In a scrubbing robot this tank receives dirty water by suction. 300 a year.

Datum: floor plate, tank's mid-width; z up.

- Room: 404 wide, 205 deep, 645 high; above that a neck passes a 275 × 149 opening, corners R42.5, and ends in a flat face for a lid gasket at z 771.
- Support: besides the floor plate itself, a rubber block on it at x −160, 20 high, 30 wide and 150 deep.
- Rear wall, x and z: fan port −85, 542 and inlet port 70, 577, both 46 mm holes for bought grommets that grip a 5 mm panel; float switch M16 at −155, 427; drain 25 mm at 145, 26.
- A strainer basket, 100 × 92 in plan with its socket, lifts out through the neck.
- At least 25 litres below the float switch.
- Inside pressure down to 10 kPa below the air outside; up to 335 N of water.
- Detergent, grit; must drain almost empty and be rinsed in place.

Suction, not water, is the hard load: 10 kPa on a wall of 0.4 × 0.638 m is 2.6 kN inward. A flat plastic wall would cave in, so five grooves, 16 mm deep, run across the front and rear walls.

Rotational moulding in HDPE suits a hollow, closed shape at 300 a year: the mould is cheap, the plastic stands detergent, and there are no seams to leak. The wall is 5 mm, as the grommets need. The body is 400 × 198 mm, with 20 mm radii that mould evenly and rinse clean.

The floor falls 1.5° sideways into a round gutter, 52 mm across, which ends at the drain. The neck is 270 × 144 mm. It is moulded shut with a dome; cutting that off leaves a lip 21.4 mm wide, of which 16 mm are flat for the gasket; the rest is the rounded outer edge. Lip and a bead in the long sides stiffen the neck, and the 227 × 101 mm opening still passes the basket. I estimate that the rim moves 1.9 mm at full suction, to be tested. The ports are drilled afterwards.

The part in build123d (millimetres):

```python
"""Recovery tank. The origin lies on the ground, 293.04 mm below the brief's datum; the rear wall looks toward +y."""

from build123d import *

PLATE = 3.04
X, Y, Z = Vector(1, 0, 0), Vector(0, 1, 0), Vector(0, 0, 1)
WALL = 4
RIM_R = 8
WELL_Z = 1020
LID_Z = 1075
FLOOR_Z = 290
FLOOR_FACE = FLOOR_Z + PLATE
REAR_WALL_Y = 183
HOOD_POST = 75
TOP_FACE = WELL_Z - WALL - HOOD_POST
TOP_Z = TOP_FACE - PLATE
TANK_HALF, TANK_WALL, TANK_R, TANK_RIBS, RIB = 200, 5, 20, (400, 490, 580, 670, 770), (28, 16)
NECK_R = 40
FOAM_T = 10
FOAM_FITTED = 6.5
DIRTY_Y, DIRTY_LONG, DIRTY_NECK, DIRTY_TOP = 75, 198, (270, 144), LID_Z - WALL - FOAM_FITTED
NECK_LIP, NECK_BEAD_Z, NECK_DOME = 22, 978, (14, 10, 2.5)  # a lip and a bead hold the recovery tank's neck against the suction; the dome's height, crown and root
LIP_SKIM = 0.5  # the cut that takes the dome off faces the lip flat
TANK_TOP = TOP_Z - 0.7 * FOAM_T
FAN_AT = (-85, 835)
INLET_AT = (70, 870)
PORT_HOLE = 46
GUTTER_D, GUTTER_LONG, GUTTER_R, FALL, FALL_FOOT = 52, 172, 6, 1.5, 12  # the recovery tank's floor falls to a gutter, which ends at the drain
DRAIN_X = 145
DRAIN_Z = FLOOR_FACE + GUTTER_D / 2
DRAIN_D = 25
FULL_AT = (-155, 720)
FULL_D = 16


def spot(at, out=Z, across=None):
    """A place whose z points along out."""
    out = Vector(out).normalized()
    return Plane(at, x_dir=across or (X if abs(out.X) < 1e-6 else Z.cross(out)), z_dir=out).location


def both(half, middle=0):
    return (middle + half, middle - half)


def sunk(places, depth):
    return [place * Pos(0, 0, -depth) for place in places]


def block(xs, ys, zs, mode=Mode.ADD):
    with Locations((sum(xs) / 2, sum(ys) / 2, sum(zs) / 2)):
        Box(abs(xs[1] - xs[0]), abs(ys[1] - ys[0]), abs(zs[1] - zs[0]), mode=mode)


def rod(d, low, high, places=(Location(),), mode=Mode.ADD):
    with Locations(*sunk(places, -(low + high) / 2)):
        Cylinder(d / 2, abs(high - low), mode=mode)


def holes(places, d, depth):
    rod(d, -depth, 0, places, Mode.SUBTRACT)


def creases(solid, convex=True, least=20):
    """The sharp outside or inside edges of a solid, from that angle on."""
    normals = {}
    for face in solid.faces():
        for edge in face.edges():
            normals.setdefault(edge, []).append(face.normal_at(edge @ 0.5))
    return [edge for edge, pair in normals.items() if pair[0].get_angle(pair[-1]) > least and solid.is_inside(edge @ 0.5 + (pair[0] - pair[-1]).normalized() * 0.2) != convex]


def slab(wide, long, radius, low, high, at=(0, 0), mode=Mode.ADD, taper=0):
    with BuildSketch(Plane.XY.offset(low)) as section:
        with Locations(at):
            RectangleRounded(wide, long, radius)
    extrude(section.sketch, high - low, taper=taper, mode=mode)


DIRTY_BACK = DIRTY_Y + DIRTY_LONG / 2
FAN, INLET = (spot((x, REAR_WALL_Y, z), Y) for x, z in (FAN_AT, INLET_AT))
TANK_PORTS = sunk([FAN, INLET], REAR_WALL_Y - DIRTY_BACK)
DRAIN_PORT = spot((DRAIN_X, DIRTY_BACK, DRAIN_Z), Y)
FULL_PORT, FULL_GROMMET = (spot((FULL_AT[0], y, FULL_AT[1]), Y) for y in (DIRTY_BACK, REAR_WALL_Y))


def gutter_form(inset):
    with BuildPart(mode=Mode.PRIVATE) as gutter:
        rod(GUTTER_D - 2 * inset, inset - GUTTER_LONG, -inset, [DRAIN_PORT])
        fillet(gutter.edges().sort_by(Axis.Y)[-1], GUTTER_R - inset)
        fillet(gutter.edges().sort_by(Axis.Y)[0], TANK_R - inset)
    return gutter.part


def ribs(y, long, heights, inset):
    """The sections of round grooves in two opposite walls."""
    radius, deep = RIB
    low, high = heights[0] - radius - 3, heights[-1] + radius + 3
    with BuildSketch(Plane.YZ, mode=Mode.PRIVATE) as grooves:
        with Locations(*((middle, z) for middle in both(long / 2 + radius - deep, y) for z in heights)):
            Circle(radius + inset)
        with Locations(*((middle, (low + high) / 2) for middle in both(long / 2 - inset + 2 * radius, y))):
            Rectangle(4 * radius, high - low + RIM_R)
        fillet([corner for corner in grooves.vertices() if low - 2 < corner.Y < high + 2], RIM_R - inset)
    return grooves.sketch


def tank_form(y, long, neck, top, drained, inset):
    """A ribbed tank; its neck is moulded shut by a dome above the trim line."""
    dome, crown, root = NECK_DOME
    with BuildPart(mode=Mode.PRIVATE) as form:
        block(both(TANK_HALF - inset), both(long / 2 - inset, y), (FLOOR_FACE + inset, TANK_TOP - inset))
        if drained:
            split(bisect_by=Plane(Pos(DRAIN_X, y, FLOOR_FACE + FALL_FOOT) * Rot(0, FALL, 0)).offset(inset))
        fillet(form.edges(), TANK_R - inset)
        if drained:
            add(gutter_form(inset))
            fillet(creases(form.part, False, 1), GUTTER_R + inset)
        slab(neck[0] - 2 * inset, neck[1] - 2 * inset, NECK_R - inset, TANK_TOP - TANK_R, top + (LIP_SKIM if drained else dome) - inset, (0, y))
        fillet(form.edges().group_by(Axis.Z)[-1], (RIM_R if drained else crown) - inset)
        shoulder = form.faces().filter_by(Plane.XY).sort_by(Axis.Z)[-2]
        fillet(shoulder.inner_wires()[0].edges(), 6 + inset)
        extrude(ribs(y, long, TANK_RIBS, inset), TANK_HALF + 1, both=True, mode=Mode.SUBTRACT)
        if drained:
            extrude(ribs(y, neck[1], [NECK_BEAD_Z], inset), TANK_HALF + 1, both=True, mode=Mode.SUBTRACT)
            step = NECK_LIP - TANK_WALL + inset
            slab(neck[0] - 2 * step, neck[1] - 2 * step, NECK_R - step, top - inset, top + dome - inset, (0, y))
            fillet(form.edges().group_by(Axis.Z)[-1], crown - inset)
            lip = form.faces().filter_by(Plane.XY).sort_by(Axis.Z)[-2]
            fillet(lip.inner_wires()[0].edges(), root + inset)
    return form.part


DIRTY_TANK = (DIRTY_Y, DIRTY_LONG, DIRTY_NECK, DIRTY_TOP, True)


def tank(sizes):
    add(tank_form(*sizes, 0))
    split(bisect_by=Plane.XY.offset(sizes[3]), keep=Keep.BOTTOM)
    add(tank_form(*sizes, TANK_WALL), mode=Mode.SUBTRACT)


with BuildPart() as piece:
    tank(DIRTY_TANK)
    holes(TANK_PORTS, PORT_HOLE, TANK_WALL)
    holes([DRAIN_PORT], DRAIN_D, TANK_WALL)
    holes([FULL_PORT], FULL_D + 0.5, TANK_WALL)

result = piece.part
```
